- Closes the rear of a robot column's cover, which carries no machine loads. Datum: the plane of the front half's two rear edges; depths run rearward, heights up from the base flange.
- Front half: a channel of 2 mm stainless sheet, 300 wide outside, open to the rear.
- Base flange: a flat ring whose opening ends at depth 137 and whose outer edge is at 165.
- Lid: underside at height 1,179. Its spigot, 294 wide with 6 mm corners, hangs down inside to depth 137; its rim covers to 141.
- A cable duct is joined to the left side, with its rear wall's outer face at depth 130. That side must be flat there.
- Inside, a 240 wide mast ends at depth 113.5.
- Indoor hall, wiped down, visible.
- 400 a year.

This piece finishes a box whose front half is given, so I match it: 2 mm brushed stainless 304, which welds to its neighbours and needs no paint.

One channel with two bends closes the back and the rear part of each side. A flat rear panel would need welds along two visible corners; here the seams lie on the flanks, edge to edge with the front half.

The depth is 140 mm. The inner face then lies at 138, 1 mm clear of the lid's spigot, and the rim still covers the outside by 1 mm. The mast has 24.5 mm of air behind it.

The bends have a 6 mm outer radius, so the sides stay flat to depth 134, past the duct's rear wall at 130. The length is 1,178 mm, which leaves 1 mm under the lid: the cover never carries it. There are no holes, so laser cutting and two bends finish the part.

The model, in CadQuery:

```python
"""Casing back. z = 0 is its rear outer face (depth 140), and z runs forward to the brief's datum at z = 140; y runs up from mid-length."""

import cadquery as cq

PAD = 8
PLATE = 20
PLATE_TOP = PAD + PLATE
FLANGE = 5
CASING_W, CASING_WALL, CASING_ROUND = 300, 2, 6
CASING_D = 370
CASING_FRONT = 230
CASING_TOP = 1220
CASING_LID = 8
LID_GAP = 1
CASING_LEN = CASING_TOP - CASING_LID - LID_GAP - PLATE_TOP - FLANGE

width = CASING_W
depth = CASING_D - CASING_FRONT
wall = CASING_WALL
corner = CASING_ROUND
length = CASING_LEN

inside = (
    cq.Workplane("XY", origin=(0, 0, wall))
    .box(width - 2 * wall, length, depth - wall, centered=(True, True, False))
    .edges("|Y and <Z")
    .fillet(corner - wall)
)
channel = (
    cq.Workplane("XY")
    .box(width, length, depth, centered=(True, True, False))
    .edges("|Y and <Z")
    .fillet(corner)
    .cut(inside)
)

result = channel
```
